This sleeve fills the gap between a 15 kV cable core, with a 240 mm² conductor about 18.5 mm across and 26 to 30 mm over its insulation, and the 41 mm bore of a connector's leg, keeping out air and water; a fitter pushes it on greased, with 200 N at most. Taking its outer end as z = 0, the bore's mouth is at z = −1.5 and the seat ends at z = 100, a crimped lug's barrel starts at z = 103, and the cable's insulation must end at z = 95 and stay there while the body is pushed on. A conductive stress cone forms the first 27 mm, then continues inside the sleeve at 37.5 mm outside diameter to z = 44, flaring off the core from z = 35; 20,000 a year are needed.

Squeeze on both faces does the insulating and the sealing. The bore is 24.5 mm, 1.5 mm under the smallest core, and the outside 41.5 mm. On a 30 mm core the outside swells to √(41.5² + 30² − 24.5²) = 45 mm, 4 mm over the leg's bore. To keep the push within one fitter's reach I use EPDM at only 50 Shore A; the force is still to be tested.

In the last 5 mm the bore steps down to 19.5 mm. That step meets the cut end of the cable's insulation at z = 95, so the body can't drag the sleeve down the cable. The nose has a 2.5 mm radius to enter the leg.

The rubber is injected over the finished stress cone and bonds to it. The mould draws along the axis, which leaves no seam across either sealing face.

CAD program (build123d, mm):

```python
"""Cable adapter. The step in its nose stops on the cut end of the cable's insulation, so the body can't drag it down the cable.

Seated, it ends level with the lead-in of the leg's mouth, where a finger can hold it and the eye can check it."""

from build123d import *

BODY_D = 71
HEIGHT = 242
LEAD_IN = 1.5  # radius at the mouths of the leg and of the stress cone's skirt
LIGHT_SQUEEZE = 0.5
MOUTH_Y = BODY_D / 2 - HEIGHT
LEG_BORE = 41
SEAT_Y = -105
ADAPTER_L, ADAPTER_D, ADAPTER_BORE, ADAPTER_NOSE_R = SEAT_Y - MOUTH_Y - LEAD_IN, LEG_BORE + LIGHT_SQUEEZE, 24.5, 2.5
STOP_D, STOP_T = 19.5, 5
SKIRT_D, SKIRT_L, ENTRY_Z, ENTRY_R = 32, 10, 18, 5
STRESS_L, STRESS_RIM_D, STRESS_RIM_R, STRESS_BAND, FLARE_Z, FLARE_R = 44, 37.5, 1, 27, 35, 3


def outline(*corners, plane=Plane.XY):
    """A closed section; a corner's third number is its radius."""
    with BuildSketch(plane) as section:
        Polygon(*[corner[:2] for corner in corners], align=None)
        for u, v, radius in (corner for corner in corners if len(corner) == 3):
            fillet(section.vertices().sort_by_distance((u, v, 0))[0], radius)
    return section.sketch


def make_stress_cone():
    """Its skirt laps the taped cable and leads the core in; the cable's screen ends midway along its seat.

    It then leaves the bore on a tangent arc, steeply enough for the insulating rubber to fill the wedge.
    """
    outer, rim, bore, skirt = ADAPTER_D / 2, STRESS_RIM_D / 2, ADAPTER_BORE / 2, SKIRT_D / 2
    with BuildPart() as cone:
        revolve(outline((skirt, 0, LEAD_IN), (outer, 0, 1), (outer, STRESS_BAND), (rim, STRESS_BAND, 1), (rim, STRESS_L, STRESS_RIM_R),
                        (rim - 2 * STRESS_RIM_R, STRESS_L, STRESS_RIM_R), (bore, FLARE_Z, FLARE_R), (bore, ENTRY_Z, ENTRY_R),
                        (skirt, SKIRT_L, ENTRY_R), plane=Plane.XZ))
    return cone.part


outer, bore, stop, step = ADAPTER_D / 2, ADAPTER_BORE / 2, STOP_D / 2, ADAPTER_L - STOP_T
with BuildPart() as adapter:
    revolve(outline((bore, STRESS_BAND), (outer, STRESS_BAND), (outer, ADAPTER_L, ADAPTER_NOSE_R), (stop, ADAPTER_L),
                    (stop, step), (bore, step), plane=Plane.XZ))
    add(make_stress_cone(), mode=Mode.SUBTRACT)

result = adapter.part
```
